The end stop of a robot's turning base is a steel post on a long foot, which slides in a greased pocket in an iron casting. Something must keep the foot down while the post stands through it and travels 60 mm each way.

Take the pocket's middle as datum, u across the travel and v along it. The pocket is 77.5 mm wide, 294 mm long and 21 mm deep. The foot is 76 × 150 × 20 mm, and the post is 46 mm across at its root, with a 6 mm blend. At each end of the pocket a polyurethane pad of 95 Shore A, 56 mm wide, 20 mm high and 12 mm thick, meets the foot. M10 threads in the casting lie at u ±52 with v ±18 and ±60, and at u 8 with v ±162. The milled face round the pocket is 130 × 348 mm. When the arm runs into the stop, 37 kN pushes the post along v, 96 mm above the foot. Rotating parts pass 59 mm above the face. Beside it stand a 17 mm hexagon post at u -55, v 108, and M20 lifting eyes at u -57, v ±158. Yearly need: 3,000.

The push tries to tip the post, so one end of the foot lifts against this piece. The moment is 37 kN × 106 mm from the push to the foot's mid-height, about 3.9 kN m. Over some 130 mm of foot that makes 30 kN upward, 15 kN on each side of the slot.

A flat plate of 15 mm S355 takes it. From the screws in to the middle of the lap on the foot is about 20 mm, and over 40 mm of plate the bending stress is 15,000 × 20 / (40 × 15² / 6) = 200 MPa.

The slot is 56 × 184 mm. It clears the post's shank by 5 mm at the sides and 9 mm at the ends, and still laps over the foot by about 9 mm each side. At its ends 5 mm would be too little: 37 kN on a pad of 56 × 20 mm is 33 MPa, which squeezes it by 3 to 4 mm, and at the plate's underside the blend makes the post some 3 mm wider than its shank. The post would run into the slot's end by 1 to 2 mm, so each end lies 4 mm further out, which leaves 2 to 3 mm free. The outline covers the pocket except for a small corner at each end, and narrows towards the two end screws. A laser cuts it, the ten 11 mm holes are drilled, and powder coating protects it.

The model, in OpenSCAD:

```openscad
// Stop plate. The pocket's middle lies at x = -328, y = 0: x is u - 328, y is v, and z runs up from the plate's underside.

$fn = 96;
eps = 0.01;

CLEAR = 11;         // for M10 screws

OVERRUN = 2.5;
STOP_X = -328;
STOP_D = [46, 36];
DOG_WIDTH = 56;
STOP_Y = round((DOG_WIDTH + STOP_D[1]) / 2 - STOP_X * tan(OVERRUN));
STOP_BOLTS = concat(corners(52, 60), corners(52, 18), both_sides([[8, 162]]));
STOP_FACE = [130, 348];
STOP_PLATE_T = 15;
STOP_GIVE = 4;      // added to the slot at each end, for the squeeze of the pad and the blend at the post's root
STOP_EDGE = both_sides([
    [STOP_FACE[0] / 2, 76], [46, 96], [46, 150], [24, STOP_FACE[1] / 2],
    [-24, STOP_FACE[1] / 2], [-24, 146], [-44, 126], [-44, 96], [-STOP_FACE[0] / 2, 76]
]);
EDGE_R = 6;

reach = STOP_D[0] / 2 + 5;
window_r = reach - 2;

function corners(u, v) = [[u, v], [-u, v], [-u, -v], [u, -v]];

// An outline that is symmetric about its first axis, from the half above it.
function both_sides(half) =
    concat(half, [for (i = [len(half) - 1 : -1 : 0]) [half[i][0], -half[i][1]]]);

// The plate's outline, with its outer and inner corners rounded.
module edge() {
    offset(r = -EDGE_R)
        offset(r = 2 * EDGE_R)
            offset(delta = -EDGE_R)
                polygon(STOP_EDGE);
}

module window() {
    offset(r = window_r)
        square([2 * (reach - window_r), 2 * (STOP_Y + reach + STOP_GIVE - window_r)], center = true);
}

translate([STOP_X, 0, 0])
    difference() {
        linear_extrude(height = STOP_PLATE_T)
            edge();

        translate([0, 0, -eps])
            linear_extrude(height = STOP_PLATE_T + 2 * eps) {
                window();
                for (p = STOP_BOLTS)
                    translate(p)
                        circle(d = CLEAR);
            }
    }
```
